Each drive wheel of an indoor transport vehicle has a polyurethane tyre moulded onto a metal core. We need 600 cores a year.

What the core meets, measured from the wheel's inner face:
1. Tyre: 135 mm outside diameter, 50 wide, at least 8 mm thick under the load. It must not creep round or slide off.
2. Hub: a flange of 86 mm diameter and 10 thick, flush with the inner face, then a 53.9 mm spigot that ends at 48. Five M6 threads in the flange lie on a 70 mm circle.

Loads are 4 kN radially and 90 N·m at peak. The wheel must come off from outside with hand tools, even when it has stuck to the hub. No screw head may stand beyond the outer face.

The tyre needs a mechanical hold as well as a bond. I turn the core from C45 with a 96 mm body and a 34 mm wide rim of 119 mm, which leaves 8 mm of polyurethane over it. Ten 6 mm holes run through the rim. The polyurethane flows through them and round both sides, so it can neither turn nor slip off.

A 54 mm bore centres on the hub's spigot, and an 87 mm recess, 10 deep, takes the flange. Five counterbored holes hold M6 screws, whose heads end 1 mm below the outer face. The face is dished 2 mm inside 86.

For removal there are two more holes on a 76 mm circle, drilled 6.6 from outside and tapped M6 over the last 12 mm. Long screws in them bear on the hub's flange and push the wheel off.

The model, in CadQuery:

```python
"""Wheel core."""

import math
import cadquery as cq

EDGE_THREAD = 12
EDGE_BREAK = 0.3  # cut edges that a hand meets are chamfered so much, or tumbled
CLEAR = {3: 3.4, 4: 4.5, 5: 5.5, 6: 6.6, 8: 9, 10: 11}


def ring_of(radius, count, start=0):
    return [polar(radius, start + 360 * k / count) for k in range(count)]


def polar(radius, angle, about=(0, 0)):
    return about[0] + radius * math.cos(math.radians(angle)), about[1] + radius * math.sin(math.radians(angle))


WHEEL_W = 50
CORE_D = 96
CORE_DISH = (86, 2)
CORE_RIM, RIM_HOLE_D, RIM_HOLES = (119, 34), 6, ring_of(53.5, 10, 13)
WHEEL_SCREWS, WHEEL_SCREW_SEAT, JACK_HOLES = ring_of(35, 5, -5), (11, 7), ring_of(38, 2, 49)
HUB_D = 54
HUB_FLANGE = (86, 10)
JACK_RELIEF = WHEEL_W - HUB_FLANGE[1] - EDGE_THREAD  # the M6 jacking threads lie behind it and run out at the hub's flange


def core_rim():
    """The pierced rim inside the tread"""
    return (
        cq.Workplane("XY", origin=(0, 0, WHEEL_W / 2))
        .circle(CORE_RIM[0] / 2)
        .extrude(CORE_RIM[1] / 2, both=True)
        .edges("%CIRCLE")
        .chamfer(1)
        .copyWorkplane(cq.Workplane("XY", origin=(0, 0, WHEEL_W)))
        .pushPoints(RIM_HOLES)
        .hole(RIM_HOLE_D)
    )


part = (
    cq.Workplane("XY")
    .circle(CORE_D / 2)
    .extrude(WHEEL_W)
    .union(core_rim())
    .faces(">Z")
    .workplane()
    .cboreHole(HUB_D, CORE_DISH[0], CORE_DISH[1])
    .faces("<Z")
    .workplane()
    .hole(HUB_FLANGE[0] + 1, HUB_FLANGE[1])
)
part = part.edges("%CIRCLE").filter(lambda e: abs(e.radius() - HUB_D / 2) < 0.001).chamfer(1)
part = part.faces(">Z").edges(cq.selectors.RadiusNthSelector(0)).chamfer(EDGE_BREAK)
part = part.faces("<Z").edges(cq.selectors.RadiusNthSelector(0)).chamfer(EDGE_BREAK)

result = (
    part.copyWorkplane(cq.Workplane("XY", origin=(0, 0, WHEEL_W)))
    .pushPoints(WHEEL_SCREWS)
    .cboreHole(CLEAR[6], WHEEL_SCREW_SEAT[0], WHEEL_SCREW_SEAT[1])
    .pushPoints(JACK_HOLES)
    .cboreHole(6, CLEAR[6], JACK_RELIEF)
)
```
